The torch clamp carries 300 A at welding voltage, up to about 100 V, and may reach 140 °C. The pivot it hangs on is part of the carriage. We need the block between them.

Datum is the pivot's axis. The pivot offers a 14 mm spigot, 12 mm long, standing out of a 22 mm shoulder, with a groove round it 7 mm from the shoulder, 4 mm wide and 12.2 mm at the root. The clamp's flat face belongs 14 mm from the shoulder. It has two M4 threads, 9 mm deep, 8 mm to either side and 16.5 mm below the axis; its top edge is 11 mm below the axis. A 4 × 14 mm stop pin must stand 3 mm out towards the shoulder, 10.5 mm from the axis and 30 degrees below horizontal on the carriage side.

The torch weighs 20 N. The operator sets its lean by hand, and it must then hold 2.5 N m. Make 150 a year.

Phenolic laminate insulates, doesn't melt near a hot clamp, and mills cleanly from plate. The common paper and cotton grades are rated for only about 120 °C, 20 °C short of what the clamp may reach, so the plate must be a glass-cloth grade rated for at least 140 °C, cut with carbide. The block is 14 mm thick, 28 wide and 50 high.

To lock the lean, a 1.5 mm slit runs from the 14 mm bore to the top, and an M5 screw crosses it 8.8 mm above the axis. There it also passes through the spigot's groove and keeps the block from sliding off. Laminate holds a thread poorly, so the screw pulls on a steel nut in a pocket 8.2 mm wide, which stops it turning.

The two M4 screws into the clamp are live. Their counterbores are 6 mm deep, which puts the heads 2 mm below the surface and nearly 4 mm outside the pivot's shoulder. The 8 mm of laminate left under them lets a 16 mm screw enter the clamp by 8 mm.

The stop pin is bonded into a hole 11 mm deep.

CAD program (OpenSCAD, mm):

```openscad
// Insulator. A slit clamp on the pivot's spigot, which keeps the welding current off the carriage.

$fn = 96;
eps = 0.01;

SPIGOT = 14;
SLIT = 1.5;
INSULATOR_T = 14;
INSULATOR_R = 14;
INSULATOR_ZS = [-23, 27];
PINCH_Z = 8.8;
PINCH_SINK = 3;
PINCH_POCKET = [8.2, 10, 5];  // width, length, depth
WORK_PIN = 4;
WORK_PIN_IN = 11;
WORK_PIN_R = 10.5;
WORK_PIN_ANGLE = -30;
CLAMP_ZS = [-22, -11];
CLAMP_SCREW_YS = [-8, 8];
CLAMP_Z = (CLAMP_ZS[0] + CLAMP_ZS[1]) / 2;
CLEARANCE = [[4, 4.5], [5, 5.5]];
COUNTERBORE = [[4, 8], [5, 9.5]];

// Holes start at z = 0 and go up.
module hole(d, depth, lead = 0) {
    translate([0, 0, -eps])
        cylinder(d = d, h = depth + eps);
    if (lead > 0)
        translate([0, 0, -eps])
            cylinder(r1 = d / 2 + lead + eps, r2 = d / 2, h = lead + eps);
}

module counterbored(d, depth, sink) {
    hole(lookup(d, CLEARANCE), depth);
    hole(lookup(d, COUNTERBORE), sink);
}

// Puts a hole into the face at x = 0.
module from_left(y, z) {
    translate([0, y, z]) rotate([0, 90, 0]) children();
}

module rounded_rectangle(width, length, r) {
    offset(r = r) square([width - 2 * r, length - 2 * r], center = true);
}

module outline() {
    hull()
        for (s = [-1, 1]) {
            translate([s * (INSULATOR_R - 1), INSULATOR_ZS[0] + 1]) circle(r = 1);
            translate([s * (INSULATOR_R - 10), INSULATOR_ZS[1] - 10]) circle(r = 10);
        }
}

difference() {
    rotate([90, 0, 90]) linear_extrude(INSULATOR_T) outline();

    from_left(0, 0)
        hole(SPIGOT, INSULATOR_T + eps, 0.5);

    // the stop pin is bonded in
    from_left(WORK_PIN_R * cos(WORK_PIN_ANGLE), WORK_PIN_R * sin(WORK_PIN_ANGLE))
        hole(WORK_PIN + 0.1, WORK_PIN_IN);

    for (y = CLAMP_SCREW_YS)
        from_left(y, CLAMP_Z)
            counterbored(4, INSULATOR_T + eps, 6);

    translate([INSULATOR_T / 2, -INSULATOR_R, PINCH_Z])
        rotate([-90, 0, 0])
            counterbored(5, 2 * INSULATOR_R + eps, PINCH_SINK);

    // keeps the pinch screw's nut from turning
    translate([INSULATOR_T / 2, INSULATOR_R + eps, PINCH_Z])
        rotate([90, 0, 0])
            linear_extrude(PINCH_POCKET[2] + eps)
                rounded_rectangle(PINCH_POCKET[0], PINCH_POCKET[1], 2.2);

    translate([-eps, -SLIT / 2, 0])
        cube([INSULATOR_T + 2 * eps, SLIT, INSULATOR_ZS[1] + eps]);
}
```
